Background: a robot's cast base is hollow and holds its main cables. A steel plate closes it from below, and this part keeps dust and splashes out of that joint (IP54).

Requirements:
- Casting: a machined ring seat, 490 mm outside and about 453 mm inside, 11 mm above the floor.
- Plate: 488 mm across and 3 mm thick.
- Fixing: twelve M5 screws on a 472 mm circle, the first 15° off the base's centre line. Their heads are 5 mm high and must not touch the floor.
- Oil and grease may drip on it.
- It must come off and go back when the cables are serviced.
- 400 a year.

Seat, plate and screw heads share 11 mm above the floor. The plate takes 3 and the heads 5, which leaves 3 mm. A gasket 1 mm thick keeps the heads 2 mm clear.

Both faces are flat, so a flat ring is enough, and no groove has to be cut in the large casting. Nitrile sheet withstands the grease. A steel-rule die cuts the outline and all the holes in one stroke, so the screw pattern always matches.

The outside is 488 mm, flush with the plate. The opening is 456 mm, a little larger than the casting's, so no rubber hangs into the base. That makes a band 16 mm wide. The holes are 5.5 mm, with about 5 mm of rubber on either side to seal past the screws. In one piece, the ring has no joints to leak.

The part in build123d (millimetres):

```python
"""Floor gasket."""

import math
from typing import NamedTuple
from build123d import *

DRAFT = 2
LEAD = 0.8  # lead-in chamfer of a seat
PITCH = {3: 0.5, 4: 0.7, 5: 0.8, 6: 1, 8: 1.25, 10: 1.5, 12: 1.75, 16: 2}
TAP_DRILL = {3: 2.5, 4: 3.3, 5: 4.2, 6: 5, 8: 6.8, 10: 8.5, 12: 10.2, 16: 14}
DRILL_POINT, BLIND = 118, ("tap", "ream", "way", "gallery")  # holes of these kinds end in the drill's point
CLEARANCE = {3: 3.4, 4: 4.5, 5: 5.5, 6: 6.6, 8: 9, 10: 11, 12: 13.5, 16: 17.5, 20: 24}
PLUG_M = 10
GLAND_M = 12
GALLERY_THREAD = 12
FINE_PITCH = {PLUG_M: 1, GLAND_M: 1.5}
FLOOR_PLATE = (488, 456)
FLOOR_SCREWS = (472, 12)
GASKET_T = 1


def polar(r, angle):
    return r * math.cos(math.radians(angle)), r * math.sin(math.radians(angle))


def circle_of(pcd, n, start=0, at=(0, 0)):
    return [(at[0] + x, at[1] + y) for x, y in (polar(pcd / 2, start + 360 * k / n) for k in range(n))]


def outline(*corners):
    """A polygon; a third number rounds that corner."""
    with BuildSketch() as sketch:
        Polygon(*[c[:2] for c in corners], align=None)
        for x, y, *radius in corners:
            if radius:
                fillet(sketch.vertices().sort_by_distance((x, y, 0))[0], radius[0])
    return sketch.sketch


def oblong(w, h, r=None, at=(0, 0)):
    """A rectangle with round corners, or with round ends."""
    with BuildSketch() as sketch:
        with Locations(at):
            if r:
                RectangleRounded(w, h, r)
            else:
                SlotOverall(max(w, h), min(w, h), rotation=90 * (h > w))
    return sketch.sketch


def arc_slot(r, w, angle, half):
    with BuildSketch() as sketch:
        SlotArc(CenterArc((0, 0), r, angle - half, 2 * half), w)
    return sketch.sketch


def turned(*profile, at=Plane.XY):
    """A solid of revolution about the z of a plane, from (radius, z) corners."""
    with BuildPart() as part:
        revolve(Plane.XZ * outline(*profile), Axis.Z)
    return at * part.part


def capped(profile):
    """Closes a profile on the axis."""
    return [(0, profile[0][1]), *profile, (0, profile[-1][1])]


def prism(sketch, at, height, draft=DRAFT, edge=0):
    """A sketch drawn out of a plane, narrowing by its draft, with a rounded top edge."""
    with BuildPart() as part:
        extrude(at * sketch, height, dir=at.z_dir, taper=draft)
        if edge:
            fillet(part.faces().sort_by(Axis(at.origin, at.z_dir))[-1 if height > 0 else 0].edges(), edge)
    return part.part


class Bore(NamedTuple):
    """A round face, recess or seat. inner: the diameter inside which there is nothing to cut."""
    name: str
    d: float
    floor: float
    top: float
    inner: float = 0
    at: tuple = (0, 0)
    fit: bool = False  # H7, with a lead-in at its top


class Flat(NamedTuple):
    """A rectangular face or pocket with round corners."""
    name: str
    w: float
    h: float
    floor: float
    top: float
    at: tuple = (0, 0)
    angle: float = 0
    r: float = 10


class ArcSlot(NamedTuple):
    """A slot with round ends on a circle about the side's origin; it reaches half degrees to either side of angle."""
    name: str
    r: float
    w: float
    angle: float
    half: float
    floor: float
    top: float


def drilled_depth(holes):
    return holes.depth + (3 * PITCH[holes.d] if holes.kind == "tap" else 0)


def removed(side):
    """The solids that a side's features take away."""
    for cut in side.cuts:
        if isinstance(cut, Bore):
            r = cut.d / 2
            mouth = [(r, cut.top - LEAD), (r + LEAD, cut.top)] if cut.fit else [(r, cut.top)]
            yield turned(*capped([(r, cut.floor), *mouth]), at=Plane(side.plane.location * Pos(*cut.at)))
        elif isinstance(cut, Flat):
            shape = oblong(cut.w, cut.h, cut.r if 2 * cut.r < min(cut.w, cut.h) else None)
            yield prism(shape, Plane(side.plane.location * Pos(*cut.at, cut.floor) * Rot(0, 0, cut.angle)), cut.top - cut.floor, 0)
        elif isinstance(cut, ArcSlot):
            yield prism(arc_slot(cut.r, cut.w, cut.angle, cut.half), side.plane.offset(cut.floor), cut.top - cut.floor, 0)
        else:
            for point in cut.points:
                shoulder, end = cut.top - (GALLERY_THREAD if cut.kind == "gallery" else cut.depth), cut.top - drilled_depth(cut)
                core = (TAP_DRILL[cut.d] if cut.kind == "tap" else cut.d - FINE_PITCH[cut.d] if cut.kind == "gallery" else cut.d) / 2
                wall = [(cut.d / 2, cut.top), (cut.d / 2, shoulder), *[(core, shoulder), (core, end)] * (end < shoulder)]
                tip = end - core / math.tan(math.radians(DRILL_POINT / 2)) * (cut.kind in BLIND)
                yield turned((0, tip), *wall[::-1], (0, cut.top), at=Plane(side.plane.location * Pos(*point)))


def machine(sides):
    """Cuts the features of these sides from the part that is being built."""
    for side in sides:
        add(list(removed(side)), mode=Mode.SUBTRACT)


FLOOR_POINTS = circle_of(*FLOOR_SCREWS, 180 / FLOOR_SCREWS[1])


def pierced(shape, *patterns):
    """A sketch with holes: each pattern is a diameter or a sketch, and its places."""
    with BuildSketch() as sketch:
        add(shape)
        for hole, points in patterns:
            with Locations(*points):
                if isinstance(hole, Sketch):
                    add(hole, mode=Mode.SUBTRACT)
                else:
                    Circle(hole / 2, mode=Mode.SUBTRACT)
    return sketch.sketch


def floor_plate_outline():
    with BuildSketch() as sketch:
        Circle(FLOOR_PLATE[0] / 2)
    return pierced(sketch.sketch, (CLEARANCE[5], FLOOR_POINTS))


def floor_gasket_outline():
    return pierced(floor_plate_outline(), (FLOOR_PLATE[1], [(0, 0)]))


sketch = floor_gasket_outline()
thickness = GASKET_T
sides = ()

with BuildPart() as part:
    extrude(sketch, thickness)
    machine(sides)

result = part.part
```
